Two cup magazines in a kiosk are filled from above, and the ceiling leaves too little headroom. An opening into the hollow canopy lets the attendant raise a stack of cups over them. Between fillings it must be closed, so that dust from the canopy doesn't fall into the cups.

- Opening: 300 × 230, corners R20, in a flat 2 mm steel ceiling.
- Datum: the opening's centre, on the ceiling's upper face.
- Above it there is about 440 of height and 560 between joists, along the opening's 300 side. The joists are 40 high; one is 25 from the opening's edge, the other 235.
- Along its 230 side, 200 is free in front; behind, 56 from the edge, a downlight stands 28 above the ceiling.
- The attendant moves the cover with one hand from below, without tools; 1.5 kg at most.
- It must not drop through by itself.
- 100 a year.

Gravity can hold this lid, so I leave out hinges and catches, which could shed screws into the cups. It lies on the ceiling and is pushed up and aside. Flat on the ceiling it would still cover 330 - 235 = 95 mm of the opening, so the attendant lays it over the farther joist. If it slides back off the joist, 235 of its 330 mm still lie on the ceiling, more than half, so it doesn't tip into the opening even if it was laid askew.

It is a flat plate of 330 × 260 mm, which laps the opening by 15 mm on every side. The corners are R20, so none is sharp when a hand feels for the edge.

I laser cut it from 1.5 mm DC01, brush its edges round so that they don't cut the hand, and powder coat it. It weighs 0.33 × 0.26 × 0.0015 × 7,850 = 1.0 kg: light enough for one hand. Stood on edge, its 260 mm side passes the 300 mm opening, so it can be taken out and washed. Its top gathers the canopy's dust, so the magazines are covered before it is tipped.

Nothing centres it. If it is put back more than 15 mm off, a gap shows, and the attendant can see that from below.

The model, in FreeCAD:

```python
"""Loft lid."""

import FreeCAD as App
import Part
from FreeCAD import Vector

BOX_T = 1.5
LOFT_OPEN = (300, 230)

w = LOFT_OPEN[0] + 30
h = LOFT_OPEN[1] + 30
r = 20
t = BOX_T

lid = Part.makeBox(w, h, t, Vector(-w / 2, -h / 2, 0))
corners = [
    e
    for e in lid.Edges
    if abs(e.Vertexes[0].X - e.Vertexes[1].X) < 1e-6
    and abs(e.Vertexes[0].Y - e.Vertexes[1].Y) < 1e-6
]
result = lid.makeFillet(r, corners)
Part.show(result)
```
